Design the large wheel that turns a rotary table, ten turns of the pinion to one. The datum is the downward face of the steel hub flange it hangs from, z up. The flange is 194 mm across. Below it the hub has a pilot of 163.985 mm, 9 mm long, and the flange can be threaded.

The pinion has 17 teeth, normal module 1.5, a right-hand helix of 17.43° and profile shift +0.5. It stands 147 mm from the table axis, adjustable by 0.2 mm, and spans z = -9 to +15. The housing gives a 270 mm round room from z = -13 to +14.9. Within 250 mm across, its floor drops to z = -19 as a grease well. A fixed ring, 246 mm across, hangs into it from above down to z = +7.4.

Peak torque is 648 Nm, with four million starts in grease. We can grind bores and faces but not tooth flanks. 300 a year.

The ratio asks for 170 teeth, left-handed. At 648 Nm they see 648 / 0.1336 = 4,850 N, too much for soft flanks over millions of starts. With no flank grinding, distortion has to stay small, so I hob a quenched and tempered 42CrMo4 ring and induction-harden only the teeth, to 55 HRC.

The wheel will swell as it hardens. I cut it 0.25 mm small, to 268.52 mm over the tips, and the pinion's adjustment takes up the scatter. Bore, web and dowel holes are finished afterwards with the wheel held by its teeth.

The face is 22 mm wide. Above an 8 mm web the inside opens to 250 mm, which clears the fixed 246 mm ring by 2 mm and leaves about 6 mm of rim under the teeth.

The bore is 164 mm. Twelve M6 screws on a 179 mm circle each carry 648 / 0.0895 / 12 = 600 N, which friction holds twice over at 10 kN of preload. Two 6 mm dowels fix the position.

CAD program (CadQuery, mm):

```python
"""Ring gear. z = 0 is the underside of its web, 8 mm below the hub flange's face; z points up."""

import math
import cadquery as cq

CENTRES = 147  # table axis to pinion axis: the most at which the wheel's room leaves a 5 mm wall in the 280 mm wide housing
EDGE = 0.5
LEAD = 1  # lead-in of seats and spigots
SLIP = 0.03  # the dowel holes are this much over size, so that the wheel comes off its dowels
METRIC = {4: (0.7, 3.3, 4.5, 8, 7, 3), 5: (0.8, 4.2, 5.5, 9.5, 8.5, 4), 6: (1, 5, 6.6, 11, 10, 5),
          8: (1.25, 6.8, 9, 14, 13, 6), 10: (1.5, 8.5, 11, 17.5, 16, 8)}
DOWEL = (6, 16)
MODULE, PINION_TEETH, GEAR_TEETH, SHIFT = 1.5, 17, 170, 0.5
BACKLASH = 0.008  # off each wheel: 25 arcsec, as set at the tightest tooth; run-out adds up to 115 elsewhere, and warmth 2 a kelvin
HELIX = math.degrees(math.acos(MODULE * (PINION_TEETH + GEAR_TEETH) / 2 / CENTRES))  # right-handed on the pinion
PINION_PITCH_D = 2 * CENTRES * PINION_TEETH / (PINION_TEETH + GEAR_TEETH)
GEAR_GROWTH = 0.25  # the wheel is cut and drawn this much small: hardening swells it by 0.13 to 0.27, and the setting takes the rest
GEAR_SHIFT = -SHIFT - GEAR_GROWTH / 2 / MODULE
GEAR_TIP_D = 2 * CENTRES - PINION_PITCH_D + 2 * MODULE * (1 + GEAR_SHIFT)
GEAR_B = 22


def circle_of(diameter, count, start=0):
    """Evenly spaced points on a circle."""
    return [(diameter / 2 * math.cos(a), diameter / 2 * math.sin(a)) for a in (math.radians(start + 360 * k / count) for k in range(count))]


GEAR_BORE = 164
GEAR_RIM_D = 250
GEAR_WEB_T = 8
GEAR_CIRCLE = 179
GEAR_SCREWS, GEAR_DOWELS = circle_of(GEAR_CIRCLE, 12), circle_of(GEAR_CIRCLE, 2, 15)
GEAR_IN = [
    (0, 0),
    (GEAR_BORE / 2 + EDGE, 0),
    (GEAR_BORE / 2, EDGE),
    (GEAR_BORE / 2, GEAR_WEB_T - LEAD),
    (GEAR_BORE / 2 + LEAD, GEAR_WEB_T),
    (GEAR_RIM_D / 2, GEAR_WEB_T),
    (GEAR_RIM_D / 2, GEAR_B - EDGE),
    (GEAR_RIM_D / 2 + EDGE, GEAR_B),
    (0, GEAR_B),
]


def flank(module, teeth, shift, root_d, tip_d, backlash, helix=0):
    """One involute flank from root to tip: (radius, angle from the middle of the tooth)."""
    slant = math.cos(math.radians(helix))
    pressure = math.atan(math.tan(math.radians(20)) / slant)
    pitch_r = module * teeth / slant / 2
    base_r = pitch_r * math.cos(pressure)
    half = (module * (math.pi / 2 + 2 * shift * math.tan(math.radians(20))) / slant - backlash) / 2 / pitch_r + math.tan(pressure) - pressure
    radii = [root_d / 2 + (tip_d - root_d) / 2 * k / 6 for k in range(7)]
    rolls = [math.acos(min(base_r / r, 1)) for r in radii]
    return [(r, half - math.tan(a) + a) for r, a in zip(radii, rolls)]


def toothed(teeth, side, turned=0):
    """The outline of a gear with this flank, its first tooth `turned` degrees from x."""
    edges = []
    pitch = 2 * math.pi / teeth
    (root, foot), (tip, land) = side[0], side[-1]
    for k in range(teeth):
        middle = math.radians(turned) + k * pitch
        at = lambda r, a: cq.Vector(r * math.cos(middle + a), r * math.sin(middle + a), 0)
        edges += [
            cq.Edge.makeSpline([at(r, -a) for r, a in side]),
            cq.Edge.makeThreePointArc(at(tip, -land), at(tip, 0), at(tip, land)),
            cq.Edge.makeSpline([at(r, a) for r, a in side[::-1]]),
            cq.Edge.makeThreePointArc(at(root, foot), at(root, pitch / 2), at(root, pitch - foot)),
        ]
    return cq.Wire.assembleEdges(edges)


def helical(teeth, shift, tip_d, width, hand):
    """A wheel of the table stage, with a tooth on x at half its width."""
    twist = hand * math.degrees(width * math.tan(math.radians(HELIX)) / (PINION_PITCH_D / 2 * teeth / PINION_TEETH))
    outline = toothed(teeth, flank(MODULE, teeth, shift, tip_d - 4.5 * MODULE, tip_d, BACKLASH, HELIX), -twist / 2)
    return cq.Workplane("XY").add(outline).toPending().twistExtrude(width, twist)


bore = cq.Workplane("XZ").polyline(GEAR_IN).close().revolve(360, (0, 0, 0), (0, 1, 0))
web = cq.Workplane("XY", origin=(0, 0, GEAR_WEB_T))

result = (
    helical(GEAR_TEETH, GEAR_SHIFT, GEAR_TIP_D, GEAR_B, -1)
    .cut(bore)
    .copyWorkplane(web)
    .pushPoints(GEAR_SCREWS)
    .hole(METRIC[6][2], GEAR_WEB_T)
    .copyWorkplane(web)
    .pushPoints(GEAR_DOWELS)
    .hole(DOWEL[0] + SLIP, GEAR_WEB_T)
)
```
